- Closes the plain end of a control box in a lathe hall; coolant mist must stay out. 60 a year.
- The box's shell is a channel of 1.5 mm steel sheet, open at both ends: 447 high inside. Datum: the outside of its wall against the machine. The wall's inner face is at 1.5, and the open rim for the lid is at 268.5.
- Along top and bottom, the shell's rim is folded inward as a lip 22 wide.
- The lid presses a foam gasket, 19 wide, onto the rim all round, this end included. An M5 lid screw stands at mid-height, 13 in from the end's outer face.
- No load beyond handling and the gasket's pressure.
- The shell is painted together with its ends.

The gasket needs a level rim on all four sides, and that decides the shape. The end is a shallow tray of 1.5 mm DC01, cut by laser and folded, and its lid side turns inward as a 22 mm lip in the same plane as the shell's. The lip stops 1.5 short of the shell's lips, so the two don't overlap, and no step lifts the foam.

The other three sides have 18 mm flanges that lie against the shell's walls. They give room for spot welds, which need no filler and hardly distort thin sheet. These flanges end 4.5 short of the corners, so that the folds don't collide.

Spot welds alone wouldn't keep the mist out: the reliefs of the folds leave a hole about 4.5 mm square at each of the four corners and one 6 mm long at each end of the lip, behind the gasket. The foam starts 3 in from the end's outer face, so the 1.5 gaps between the lips would be open there too, and spot-welded seams aren't tight. So after the end is spot welded in and before painting, these holes and gaps are welded shut, over a copper bar held behind them, and ground flush, which keeps the rim level for the foam. Then a paintable seam sealer is run along all the joints between end and shell; beside the three flanges it lies in the groove that their rounded folds leave.

The lid's screw needs a thread that 1.5 mm sheet can't give. A 6.4 mm hole in the middle of the lip takes a self-clinching M5 nut, pressed in before the end is welded into the shell, while a press can still reach both sides.

CAD program (build123d, mm):

```python
"""Box end. Spot welded into the shell; then the holes at its folds and the gaps beside its lip are welded shut, and the joints sealed, before painting. Its outer face is z = 0, and x = 0 is the datum, the outside of the shell's wall against the machine. The rim for the lid is at x = -268.5."""

from build123d import *

UP, DOWN = Vector(0, 0, 1), Vector(0, 0, -1)
RIGHT, LEFT = Vector(1, 0, 0), Vector(-1, 0, 0)
FRONT = Vector(0, -1, 0)
ON_BASE = (Align.CENTER, Align.CENTER, Align.MIN)


def both(size, middle=0):
    return [middle - size, middle + size]


CLINCH_HOLE = {4: 5.4, 5: 6.4}
SHEET = 1.5
CORNER = 4.5  # where a flange ends before the corner of a folded tray
BOX_D = 270
BOX_H = 450
BOX_LIP = 22
LID_EDGE = 13
RIM = UP * (BOX_D - SHEET)
END_FLANGE = 18


def holes(points, way, d, depth):
    """Plain holes that start at the points and run along way."""
    with Locations(*[Plane(p, z_dir=way).location for p in points]):
        Cylinder(d / 2, depth, align=ON_BASE, mode=Mode.SUBTRACT)


def outline(plane, corners, radius=0):
    with BuildSketch(plane) as shape:
        Polygon(*(corners if sum(a[0] * b[1] - a[1] * b[0] for a, b in zip(corners, [*corners[1:], corners[0]])) > 0 else corners[::-1]), align=None)
        if radius:
            fillet(shape.vertices(), radius)
    return shape.sketch


def rectangle(plane, us, vs, radius=0):
    return outline(plane, [(us[0], vs[0]), (us[1], vs[0]), (us[1], vs[1]), (us[0], vs[1])], radius)


def flange(start, end, inward, up, height, t=SHEET, wider=0):
    """Folds a flange up from a sheet, inner radius t, with a relief at each end. start and end lie on the outer corner of the fold; the sheet runs from there along inward."""
    start, end, outer = Vector(start), Vector(end), 2 * t
    along, length = inward.cross(up), (end - start).length
    plane = Plane(start if (end - start).dot(along) > 0 else end, x_dir=inward, z_dir=along)
    extrude(rectangle(plane.offset(-2 * outer), (0, outer), (0, t)), length + 4 * outer, dir=along, mode=Mode.SUBTRACT)
    for relief in (-2 * outer, length):
        extrude(rectangle(plane.offset(relief), (0, outer + t / 2), (0, t)), 2 * outer, dir=along, mode=Mode.SUBTRACT)
    with BuildSketch(plane) as fold:
        with Locations((outer, outer)):
            Circle(outer)
            Circle(t, mode=Mode.SUBTRACT)
        Rectangle(outer, outer, align=Align.MIN, mode=Mode.INTERSECT)
        with Locations((0, outer)):
            Rectangle(t, height - outer, align=Align.MIN)
    extrude(fold.sketch, length, dir=along)
    if wider:
        extrude(rectangle(plane.offset(-wider), (0, t), (outer + t, height)), length + 2 * wider, dir=along)


xs, y = (SHEET - BOX_D + SHEET + 0.5, -SHEET), BOX_H / 2 - SHEET
with BuildPart() as end:
    extrude(rectangle(Plane.XY, xs, both(y)), -SHEET)
    flange((xs[1], CORNER - y), (xs[1], y - CORNER), LEFT, DOWN, END_FLANGE)
    for side in (-1, 1):
        flange((xs[0] + CORNER, side * y), (xs[1] - CORNER, side * y), FRONT * side, DOWN, END_FLANGE)
    flange((-RIM.Z, BOX_LIP - y), (-RIM.Z, y - BOX_LIP), RIGHT, DOWN, BOX_LIP)  # flush with the shell's lips, for the gasket
    holes([Vector(-RIM.Z, 0, -LID_EDGE)], RIGHT, CLINCH_HOLE[5], SHEET)

result = end.part
```
